This piece joins a small robotic hand to its turning wrist. The wrist offers a level face; the hand offers an upright cover plate. Datum: the centre of the wrist's screw circle, on its face, with y to the rear and z up.

- Wrist: four M2 threads on a 14 mm circle, on the x and y axes; screws go in from above.
- Cover plate: front face at y = 16; four M3 screws from behind, at x = ±7, z = 16.2 and 25.2, with no access for a spanner in front.
- Pillars of the hand limit the width to x = −20.8 and +16.8. At z = 15 a cable tie, which holds the servo leads to the cover plate, comes nearer, to x = −13.2.
- Load: 9.6 N along y, 153 mm above the wrist's face.
- The hand must come off for repair, again and again.
- Quantity: 800 a year, used indoors.

A level face and an upright one call for an angle. It is laser-cut from 2 mm aluminium and folded once, at 2 mm inside radius.

The upright carries four clinch nuts, because nobody can hold a loose nut in front of it. Steel threads also stand repeated removal better than threads in 2 mm aluminium.

The angle is 25 mm wide, which stays clear of the pillars, and of the cable tie by 0.7 mm. The weakest section is at the lower nuts, where two 4.2 mm holes leave 16.6 mm. The stress there is 9.6 N × 137 mm / 11 mm³ = 120 MPa, against 193 MPa at yield.

The level part ends in a 12.5 mm radius round the screw circle. Its four holes are 2.4 mm, which lets the hand be squared up before tightening. There is a 5.4 mm bore in the middle. The nut holes are drilled, since clinch nuts need a true hole.

The model, in FreeCAD:

```python
"""Hand foot. The origin lies on the pan axis, about which the wrist turns; the brief's datum is at (0, -5.5, 126.8), with the axes the same way."""

import FreeCAD as App
import Part
from FreeCAD import Vector

Y = Vector(0, 1, 0)
SHEET = 2  # thickness of the angle
BEND_R = 2  # inside radius of one thickness
BEND_OUT = BEND_R + SHEET
TAPPED_T = 4  # thickness of the hand's palm plate, from which the pillars run back to the cover plate
CLINCH_HOLE = 4.2
DISC_HOLES = [(7, 0), (0, 7), (-7, 0), (0, -7)]  # the four M2 screws into the wrist, on a 14 mm circle, from its centre
WRIST_TOP = 126.8
HAND_Y = -5.5  # centre of the hand's foot, ahead of the pan axis
HAND_HOLES, HAND_HOLE_D = [(x, HAND_Y + y) for x, y in DISC_HOLES], 2.4
FOOT_BORE = 5.4
PALM_FRONT = -16.5
PALM_BACK = PALM_FRONT + TAPPED_T
BACK_PILLAR_L = 23
COVER_Y = PALM_BACK + BACK_PILLAR_L
HAND_FOOT_R, UPRIGHT_TOP = 12.5, 157
UPRIGHT_SCREWS = [(x, z) for x in (-7, 7) for z in (143, 152)]


def fold(centre, width, thickness=SHEET, radius=BEND_R):
    """The quarter round that joins two panels."""
    outside = radius + thickness
    start = centre - Vector(width / 2, 0, 0)
    ring = Part.makeCylinder(outside, width, start, Vector(1, 0, 0)).cut(
        Part.makeCylinder(radius, width, start, Vector(1, 0, 0))
    )
    return ring.common(Part.makeBox(width, outside, outside, start - Vector(0, 0, outside)))


bend = Vector(0, COVER_Y - BEND_OUT, WRIST_TOP + BEND_OUT)  # centre of the bend

left = Vector(-HAND_FOOT_R, HAND_Y, WRIST_TOP)
front = Vector(0, HAND_Y - HAND_FOOT_R, WRIST_TOP)
right = Vector(HAND_FOOT_R, HAND_Y, WRIST_TOP)
back_right = Vector(HAND_FOOT_R, bend.y, WRIST_TOP)
back_left = Vector(-HAND_FOOT_R, bend.y, WRIST_TOP)
profile = Part.Wire([
    Part.Arc(left, front, right).toShape(),
    Part.LineSegment(right, back_right).toShape(),
    Part.LineSegment(back_right, back_left).toShape(),
    Part.LineSegment(back_left, left).toShape(),
])
foot = Part.Face(profile).extrude(Vector(0, 0, SHEET))

upright = Part.makeBox(
    2 * HAND_FOOT_R, SHEET, UPRIGHT_TOP - bend.z, Vector(-HAND_FOOT_R, COVER_Y - SHEET, bend.z)
)
top_corners = [
    e for e in upright.Edges
    if abs(e.CenterOfMass.z - UPRIGHT_TOP) < 0.01 and abs(abs(e.CenterOfMass.x) - HAND_FOOT_R) < 0.01
]
upright = upright.makeFillet(3, top_corners)

holes = [Part.makeCylinder(FOOT_BORE / 2, SHEET + 2, Vector(0, HAND_Y, WRIST_TOP - 1))]
for x, y in HAND_HOLES:
    holes.append(Part.makeCylinder(HAND_HOLE_D / 2, SHEET + 2, Vector(x, y, WRIST_TOP - 1)))
for x, z in UPRIGHT_SCREWS:
    holes.append(Part.makeCylinder(CLINCH_HOLE / 2, SHEET + 2, Vector(x, COVER_Y - SHEET - 1, z), Y))

foot = foot.multiFuse([fold(bend, 2 * HAND_FOOT_R), upright]).removeSplitter()

result = foot.cut(holes).removeSplitter()
Part.show(result)
```
